At the front of a quadcopter, one part holds two cameras. The datum is the floor under the aircraft's centre, with y toward the tail. It fits between frames at z 4.5 and 29.5 mm and is screwed to both with M2 at (±15, -70). The live camera, 19 mm wide and high with an M2 thread in each side, pivots at y -70, z 16 and tilts 0 to 30° upward; its body reaches 9 mm behind the pivot, and its 14 mm lens 11.5 mm ahead. Above, a 150 g action camera has two 3 mm fingers on an M5 cross bolt at y -60, z 42, where a 50 N sideways pull must be borne; its two-wire lead comes up from below, and the bolt's nut mustn't get lost. Propellers of 45 mm radius turn about (±61, -50), and above z 29.5 the frames, which end at z 35, leave a gap of 20 mm at y -65, narrowing to 16 mm at y -52.5. Per year: 400.

Camera bay, nut pocket and crossing holes in one piece call for printing; in PA12 powder they need no supports. PA12 is tough and bears about 42 MPa.

Two cheeks, 25 mm high, fill the space between the frames, with room for threaded inserts at top and bottom. They stay about 1.8 mm outside the propellers' circles. The bay is 19.6 mm wide, but a sloped pad at each pivot narrows it to 19 mm. The slopes lead the camera in, and its screws clamp only there.

Three lugs, 3 mm thick with 3.2 mm gaps, take the fingers. A 50 N pull at the bolt acts 12.5 mm above their roots. If one lug takes half, it sees 312 / (15 × 3² / 6) = 14 MPa. Gussets stiffen the outer two.

A hexagonal pocket stops the M5 nut from turning, and two barbed tongues keep it in while the bolt is out. A notch in the hood lets the lead be laid in from behind.

The model, in FreeCAD:

```python
"""Nose mount."""

import math

import FreeCAD as App
import Part
from FreeCAD import Vector

BELLY_T = 2
LOWER_T = 2.5
POST_L = 25
Z_LOWER = BELLY_T
Z_POST = Z_LOWER + LOWER_T
Z_UPPER = Z_POST + POST_L
NOSE_SCREW = (15, -70)
CAMERA_W = 19
CAMERA_Y = -70
CAMERA_Z = 16
BAY_PLAY, PIVOT_PAD_D = 0.3, 5.4  # a side; only a round pad at each pivot touches the camera
BAY_HALF = CAMERA_W / 2 + BAY_PLAY
CHEEK = [(BAY_HALF, -54.5), (BAY_HALF, -77.5), (13.2, -77.5), (13.6, -75.5), (18, -71.8), (18, -68.4), (14.4, -60), (13, -54.5)]
HOOD_T, HOOD_FRONT = 2.7, -74
LUG_Y, LUG_Z, LUG_R, LUG_T, LUG_GAP, LUG_HOLE, LUG_FLARE = -60, 42, 7.5, 3, 3.2, 5.3, 4  # action camera mount, three lugs, M5
LUG_HALF = 1.5 * LUG_T + LUG_GAP
NUT_BOSS_R, NUT_BOSS_T, M5_AF, M5_NUT_T = 6.2, 4, 8, 4.7
NUT_PLAY, BARB, BARB_L, TONGUE_W, TONGUE_T, TONGUE_SLIT, TONGUES = 0.15, 0.55, 0.7, 3, 0.9, 0.6, (0, 120)  # two barbed tongues keep the nut in
NUT_SEAT = LUG_HALF + NUT_BOSS_T - BARB_L - M5_NUT_T - 0.1
CAMERA_SCREW_SEAT, HEAD_BORE_D, PRINT_CLEAR = 14.5, 4.4, 2.4
INSERT_D = 3
INSERT_HOLE = 5.5
LEAD_HOLE, LEAD_HOLE_D = (-3.1, -55), 3  # a notch that the action camera's lead is laid into
SIDES = (1, -1)
X_DIR, Z_DIR = Vector(1, 0, 0), Vector(0, 0, 1)


def pair(point):
    """A place and its mirror image across the middle of the aircraft."""
    return [(side * point[0], point[1]) for side in SIDES]


def turned(profile):
    """An upright face from (x, z) corners: here, the side view of a tongue."""
    points = [Vector(x, 0, z) for x, z in profile]
    return Part.Face(Part.makePolygon(points + points[:1]))


def lug_sketch():
    """The side view of the lugs that take the action camera's fingers."""
    front, back = LUG_Y - LUG_R, LUG_Y + LUG_R
    flare_z = Z_UPPER + 0.4 + LUG_FLARE
    flare_start = Vector(0, front - LUG_FLARE, Z_UPPER + 0.4)
    flare_mid = Vector(0, front - LUG_FLARE + LUG_FLARE * math.sqrt(0.5), flare_z - LUG_FLARE * math.sqrt(0.5))
    flare_end = Vector(0, front, flare_z)
    front_top, back_top = Vector(0, front, LUG_Z), Vector(0, back, LUG_Z)
    base = Part.makePolygon([back_top, Vector(0, back, Z_UPPER), Vector(0, front - LUG_FLARE, Z_UPPER), flare_start])
    return Part.Face(Part.Wire(base.Edges + [
        Part.Arc(flare_start, flare_mid, flare_end).toShape(),
        Part.LineSegment(flare_end, front_top).toShape(),
        Part.Arc(front_top, Vector(0, LUG_Y, LUG_Z + LUG_R), back_top).toShape(),
    ]))


def nut_trap():
    """The room for the clamp nut, less the tongues that snap over it. Its seat is at z = 0."""
    flat, deep = M5_AF / 2 + NUT_PLAY, LUG_HALF + NUT_BOSS_T - NUT_SEAT
    tongue = turned([(flat, 0), (flat + TONGUE_T, 0), (flat + TONGUE_T, deep), (flat, deep), (flat - BARB, deep - BARB_L + 0.15),
                     (flat - BARB, deep - BARB_L), (flat, deep - BARB_L)])
    tongue = tongue.translated(Vector(0, -TONGUE_W / 2, 0)).extrude(Vector(0, TONGUE_W, 0))
    corner = flat / math.cos(math.radians(30))
    corners = [Vector(corner * math.cos(math.radians(a)), corner * math.sin(math.radians(a)), 0) for a in range(30, 390, 60)]
    trap = Part.Face(Part.makePolygon(corners + corners[:1])).extrude(Vector(0, 0, deep))
    slot_w = TONGUE_W + 2 * TONGUE_SLIT
    slot = Part.makeBox(NUT_BOSS_R + 0.1, slot_w, deep, Vector(0, -slot_w / 2, 0))
    for angle in TONGUES:
        trap = trap.fuse(slot.rotated(Vector(), Z_DIR, angle)).removeSplitter()
    for angle in TONGUES:
        trap = trap.cut(tongue.rotated(Vector(), Z_DIR, angle))
    return trap


# gussets outside the outer lugs
gusset_y, gusset_h = LUG_Y - LUG_R + 2, LUG_FLARE + 1
gusset_low = LUG_HALF + 2.2
gusset_high = gusset_low - gusset_h / math.tan(math.radians(66))
gussets = turned([(-gusset_low, Z_UPPER), (gusset_low, Z_UPPER), (gusset_high, Z_UPPER + gusset_h), (-gusset_high, Z_UPPER + gusset_h)])
gussets = gussets.translated(Vector(0, gusset_y, 0)).extrude(Vector(0, -(LUG_FLARE + 2), 0))

fingers = Part.makeBox(2 * LUG_HALF, 4 * LUG_R, 4 * LUG_R, Vector(-LUG_HALF, LUG_Y - 2 * LUG_R, Z_UPPER))
fingers = fingers.fuse(gussets).removeSplitter()
fingers = fingers.common(lug_sketch().translated(Vector(-2 * LUG_HALF, 0, 0)).extrude(Vector(4 * LUG_HALF, 0, 0)))
for x, y in pair(((LUG_T + LUG_GAP) / 2, LUG_Y)):
    fingers = fingers.cut(Part.makeBox(LUG_GAP, 4 * LUG_R, 4 * LUG_Z, Vector(x - LUG_GAP / 2, y - 2 * LUG_R, 0)))

cheek_points = [Vector(x, y, Z_POST) for x, y in CHEEK]
cheek = Part.Face(Part.makePolygon(cheek_points + cheek_points[:1])).extrude(Vector(0, 0, POST_L))
uprights = [e for e in cheek.Edges if abs(e.CenterOfMass.z - (Z_POST + POST_L / 2)) < 0.01]
cheek = cheek.makeFillet(1.2, uprights)

hood_w = 2 * BAY_HALF + 1.6
hood = Part.makeBox(hood_w, LUG_Y + LUG_R - HOOD_FRONT, HOOD_T, Vector(-hood_w / 2, HOOD_FRONT, Z_UPPER - HOOD_T))
nose = hood.multiFuse([cheek, cheek.mirror(Vector(), X_DIR)]).removeSplitter()
nose = nose.fuse(fingers).removeSplitter()

# boss that traps the nut
boss = Part.makeCylinder(NUT_BOSS_R, NUT_BOSS_T, Vector(-LUG_HALF, LUG_Y, LUG_Z), Vector(-1, 0, 0))
nose = nose.fuse(boss).removeSplitter()
trap_place = App.Placement(Vector(-NUT_SEAT, LUG_Y, LUG_Z), App.Rotation(Vector(0, 1, 0), Vector(0, 0, -1), Vector(-1, 0, 0), "ZXY"))
nose = nose.cut(nut_trap().transformed(trap_place.toMatrix()))

for side in SIDES:  # pivot pads, whose slopes lead the camera in
    pad = Part.makeCone(PIVOT_PAD_D / 2 + 3 * BAY_PLAY, PIVOT_PAD_D / 2, BAY_PLAY,
                        Vector(side * BAY_HALF, CAMERA_Y, CAMERA_Z), Vector(-side, 0, 0))
    nose = nose.fuse(pad).removeSplitter()

nose = nose.cut(Part.makeCylinder(LUG_HOLE / 2, 2 * LUG_HALF, Vector(-LUG_HALF, LUG_Y, LUG_Z), X_DIR))
nose = nose.cut(Part.makeCylinder(PRINT_CLEAR / 2, 4 * BAY_HALF, Vector(-2 * BAY_HALF, CAMERA_Y, CAMERA_Z), X_DIR))
for x, y in pair((CAMERA_SCREW_SEAT + 2, CAMERA_Y)):
    nose = nose.cut(Part.makeCylinder(HEAD_BORE_D / 2, 4, Vector(x - 2, y, CAMERA_Z), X_DIR))
for x, y in pair(NOSE_SCREW):
    for z in (Z_POST, Z_UPPER):
        nose = nose.cut(Part.makeCylinder(INSERT_D / 2, 2 * INSERT_HOLE, Vector(x, y, z - INSERT_HOLE)))

lead_x, lead_y = LEAD_HOLE
lead_r, lead_z = LEAD_HOLE_D / 2, Z_UPPER - HOOD_T
lead_left, lead_right = Vector(lead_x - lead_r, lead_y, lead_z), Vector(lead_x + lead_r, lead_y, lead_z)
lead_run = Vector(0, LUG_R, 0)
lead_sides = Part.makePolygon([lead_right, lead_right + lead_run, lead_left + lead_run, lead_left])
lead_end = Part.Arc(lead_left, Vector(lead_x, lead_y - lead_r, lead_z), lead_right).toShape()
notch = Part.Face(Part.Wire(lead_sides.Edges + [lead_end])).extrude(Vector(0, 0, HOOD_T))
nose = nose.cut(notch).removeSplitter()

result = nose
Part.show(result)
```
